Pans and food up to 150 N stand on this shelf, halfway up the cupboard of a patio cart, and one is needed for each of 3,000 carts a year. Measured from the left post's inner face and the cart's front, it rests on two level wooden cleats, 22 mm deep, whose inner edges are at 28.5 and 311.5 mm, with pilot holes for 4 mm screws at 17.5 and 322.5 mm across and 80 and 350 mm back. It goes in from the front between posts 340 mm apart, after the cart is assembled, and must stay clear of the shut door's inner face at 18 mm and the back frame at 412 mm, also in damp weather.

The shelf spans 283 mm between the cleats. Exterior plywood 9 mm thick carries 150 N at mid-span with 150 x 283 / 4 / (388 x 9² / 6) = 2 N/mm², and unlike a solid board it hardly swells towards the door.

It is 333 mm wide, so it passes between the posts with 3.5 mm on each side. Its depth of 388 mm leaves 3 mm to the door and 3 mm to the back frame.

Four countersunk holes, 14 mm from the side edges, match the cleats. A 4 x 25 mm screw then has 16 mm in the cleat and does not come out below. The piece is a plain rectangle, cut on the panel saw and bored.

CAD program (CadQuery, mm):

```python
"""Cupboard shelf.

The origin is at its middle, 170 mm across from the left post's inner face and 215 mm back from the cart's front.
X points to the front, Y to the right and Z up.
"""

import cadquery as cq

FRAME_W, POST_T = 35, 22  # 22 x 35 in the body
BOARD_T = 9
OPENING = 340
LEFT_X, DIVIDER_X = POST_T / 2, 1.5 * POST_T + OPENING
RECESS = (POST_T - BOARD_T) / 2  # of a wall's boards behind its posts
INNER_SHELF_D = 388
SHELF_T = 9
DOOR_GAP = 3.5
SCREW_D, CLEARANCE = 4, 4.5
FIXING_PITCH = 270
ON_BOARDS = (BOARD_T + FRAME_W) / 2  # from a wall's middle to that of a strip on its boards
SCREW_SPAN = DIVIDER_X - LEFT_X - 2 * (ON_BOARDS + RECESS)  # between the screws into the two cleats

result = (
    cq.Workplane("XY")
    .box(INNER_SHELF_D, OPENING - 2 * DOOR_GAP, SHELF_T)
    .faces(">Z")
    .workplane(origin=(0, 0, 0))
    .rarray(FIXING_PITCH, SCREW_SPAN, 2, 2)
    .cskHole(CLEARANCE, 2 * SCREW_D, 90)
)
```
